Lid of the front tub of a six-rotor drone's body. It stiffens the open plastic tub. Right half given, x right, y forward, mm; the left mirrors it.
- Tub rim: (0,320), (89,293), (113.5,234), (162,240), (169.5,236), (184.5,185), (132,144.5), (130,94); then a rail, x 90 to 120, back to y -84.6. The tank passes between the rails.
- Each front arm puts 92.7 N m on the tub, 71 deep. Worst case: one rotor stopped.
- M3 screws: (50,298.5), (116,214), (125,111), (96.5,80), (96.5,-75), (137.7,214.2), (149.6,185.5). Antenna mast: 10 mm hole at (143.6,199.9).
- A battery guide stands on each rail's end, x 87.5 to 123.5: M3 from above at (105.5,-63), 3 mm pegs 7.5 either side.
- Cable loops rise through the lid out to x 98 (y 137 to 177), and to y 247 at the middle.
- The tank rests on the rails with 157 N of liquid, and its own weight besides.
- Damp, outdoors. 2,000 yearly.

The arm's moment reaches the lid as a force in its plane: 92.7 N m / 0.071 m = 1.3 kN. A flat sheet bonded to the rim carries that well, so I use 2 mm 5052-H32, cut by laser and anodised. It follows the rim as a U, with a 30 mm strip along each rail.

The cable loops need a window of 208 × 144 mm. Its rear corners are cut off at a slant, which leaves gussets toward the rails. At least 27 mm of sheet remains at each side, where 1.3 kN makes about 24 MPa on average. Bending round the window adds to this, so its corners have a radius of 25 mm. The loaded inside corners of the outline get 4 mm, but the two at the front of the tank's opening get 8.

With one rotor stopped I estimate a peak of 139 MPa against a yield of 190, still to be tested.

The M3 screws pass 4 mm holes. Clinch nuts at the guides save reaching under the lid.

The part in FreeCAD (millimetres):

```python
"""Front deck."""

import FreeCAD as App
import Part
from FreeCAD import Vector
from math import cos, radians, sin, tan

FRONT_ROOT = (176.5, 212)
FRONT_SWEEP = 17
CLINCH = {3: (4.2, 6.3, 1.5), 4: (5.4, 7.9, 2), 5: (6.4, 8.7, 2)}  # self-clinching nuts: hole, body and height
RAIL_IN = 90
RAIL_OUT = 120
BAY_FRONT = 94
CANOPY_RIM = [(0, 320), (89, 293), (134, 185), (130, BAY_FRONT)]
FRONT_EAR = [(113.5, 234), (162, 240), (169.5, 236), (184.5, 185), (132, 144.5)]
CANOPY_SCREWS = [((50, 298.5), 73), ((116, 214), 23), ((125, 111), 0)]  # place, and the way to the nearest edge of the canopy that they hold, which is not used here
ANTENNA_HOLE, ANTENNA_HOLE_D, ANTENNA_SCREWS = (-35, 2), 10, [(-36.5, -13.5), (-33.5, 17.5)]  # pilot hole and screws of an RTK antenna's mast
DECK_T, DECK_HOLE, DECK_SCREWS = 2, 4, [(96.5, 80), (96.5, -75)]
BAY_CORNER = 8
DECK_COVE = 4
BAY_WINDOW_R = 25
BAY_WINDOW = [(60, 112), (104, 130), (104, 185), (50, 256)]
DECK_END, GUIDE_SCREW, GUIDE_PEG_X, GUIDE_PEG_D = -84.6, (105.5, -63), 7.5, 3
GUIDE_HALF = 18
GUIDE_FOOT = (14, -59.5, 3)


def whole(half):
    """A right half's outline, and its mirror image."""
    return [*half, *[(-x, y) for x, y in reversed(half) if x]]


def pair(points):
    return [(side * x, y) for x, y in points for side in (1, -1)]


def side_stub(root, sweep, side):
    """Where a side stub sits: a front one sweeps forward and folds aft, a rear one the other way."""
    ahead = 1 if root[1] > 0 else -1
    outward = Vector(side * cos(radians(sweep)), ahead * sin(radians(sweep)), 0)
    normal = Vector(0, 0, -side * ahead)
    return App.Placement(Vector(side * root[0], root[1], 0), App.Rotation(outward, normal.cross(outward), normal, "ZXY"))


def plan(stub, x, y):
    point = stub.multVec(Vector(x, y, 0))
    return point.x, point.y


STUBS = {
    "front right": side_stub(FRONT_ROOT, FRONT_SWEEP, 1),
    "front left": side_stub(FRONT_ROOT, FRONT_SWEEP, -1),
}
ANTENNA_PLACES = [plan(stub, *at) for stub in STUBS.values() for at in ANTENNA_SCREWS]
ANTENNA_HOLES = [plan(stub, *ANTENNA_HOLE) for stub in STUBS.values()]
CANOPY_PLACES = pair([at for at, _ in CANOPY_SCREWS])


def rounded_plate(corners, radii):
    """A plate of the deck's thickness, with a radius for each corner of its outline."""
    points = [Vector(x, y, 0) for x, y in corners]
    arcs = []
    for i, (point, r) in enumerate(zip(points, radii)):
        back = (points[i - 1] - point).normalize()
        on = (points[(i + 1) % len(points)] - point).normalize()
        half_angle = back.getAngle(on) / 2
        reach = r / tan(half_angle)
        middle = point + (back + on).normalize() * (r / sin(half_angle) - r)
        arcs.append((point + back * reach, middle, point + on * reach))
    edges = []
    for i, arc in enumerate(arcs):
        edges.append(Part.Arc(*arc).toShape())
        edges.append(Part.LineSegment(arc[2], arcs[(i + 1) % len(arcs)][0]).toShape())
    return Part.Face(Part.Wire(edges)).extrude(Vector(0, 0, DECK_T))


def make_deck(outline, coves, windows, window_r, holes):
    """Closes a tub into a box, and takes the thrust that the arms' moments put on its rim."""
    corners = outline[::-1]
    blank = rounded_plate(corners, [coves.get((abs(x), y), 0.5) for x, y in corners])
    cutters = [rounded_plate(window, [window_r] * len(window)) for window in windows]
    for d, places in holes:
        cutters += [Part.makeCylinder(d / 2, DECK_T, Vector(x, y, 0)) for x, y in places]
    return blank.cut(cutters)


(x, y), toe = GUIDE_SCREW, GUIDE_FOOT[1]
rail = [(RAIL_OUT, BAY_FRONT), (RAIL_OUT, toe), (x + GUIDE_HALF, toe), (x + GUIDE_HALF, DECK_END), (x - GUIDE_HALF, DECK_END), (x - GUIDE_HALF, toe), (RAIL_IN, toe), (RAIL_IN, BAY_FRONT)]
holes = [
    (DECK_HOLE, CANOPY_PLACES + pair(DECK_SCREWS) + ANTENNA_PLACES),
    (ANTENNA_HOLE_D + 0.5, ANTENNA_HOLES),
    (GUIDE_PEG_D + 0.4, pair([(x - GUIDE_PEG_X, y), (x + GUIDE_PEG_X, y)])),
    (CLINCH[3][0], pair([GUIDE_SCREW])),
]
coves = {FRONT_EAR[0]: DECK_COVE, FRONT_EAR[-1]: DECK_COVE, rail[0]: DECK_COVE, rail[-1]: BAY_CORNER}

result = make_deck(whole([*CANOPY_RIM[:2], *FRONT_EAR, CANOPY_RIM[3], *rail]), coves, [whole(BAY_WINDOW)], BAY_WINDOW_R, holes)
Part.show(result)
```
